Spilled liquid must not run through the screw holes under a metal block on a syringe pump's plastic deck. The deck has a seat for a seal, 27 x 90 mm with 3 mm corner radii and 0.7 mm deep, and the block's flat underside covers it at deck level. Four steel pillars, 7 mm in diameter, pass through the seat and carry the block. From the middle of one long edge of the seat they stand 7 and 20 mm in, and 38 mm to either side. The pillars set the gap, so the seal carries no load and must not lift the block. It meets water and 70% ethanol between 4 and 40 °C. Production needs 1,200 a year.

The gap is fixed at 0.7 mm by steel, so I choose the thickness for squeeze. A 1 mm sheet is pressed down by 0.3 mm, or 30%, which takes up small errors in the moulded seat. A solid rubber sheet squeezed that far over the whole area would push hard on a plastic deck. Closed-cell foam gives way easily and doesn't soak up liquid.

The gasket fills the whole seat, 27 x 90 mm with 3 mm corners, so the seat's wall locates it. Its four holes are 7 mm, the same as the pillars, so the foam closes around each one. Everything is a flat outline with round holes, which a simple steel-rule die cuts in one stroke.

The part in build123d (millimetres):

```python
"""End gasket."""

from build123d import *

GASKET_T = 1
GASKET_R = 3
BLOCK_W = 90
END_L = 27
END_SCREWS = [(x, y) for x in (7, 20) for y in (-38, 38)]
PILLAR_D = 7
CUT = Mode.SUBTRACT


def gasket(length, screws):
    with BuildSketch() as s:
        with Locations((length / 2, 0)):
            RectangleRounded(length, BLOCK_W, GASKET_R)
        with Locations(screws):
            Circle(PILLAR_D / 2, mode=CUT)
    return s.sketch


with BuildPart() as p:
    extrude(gasket(END_L, END_SCREWS), GASKET_T)

result = p.part
```
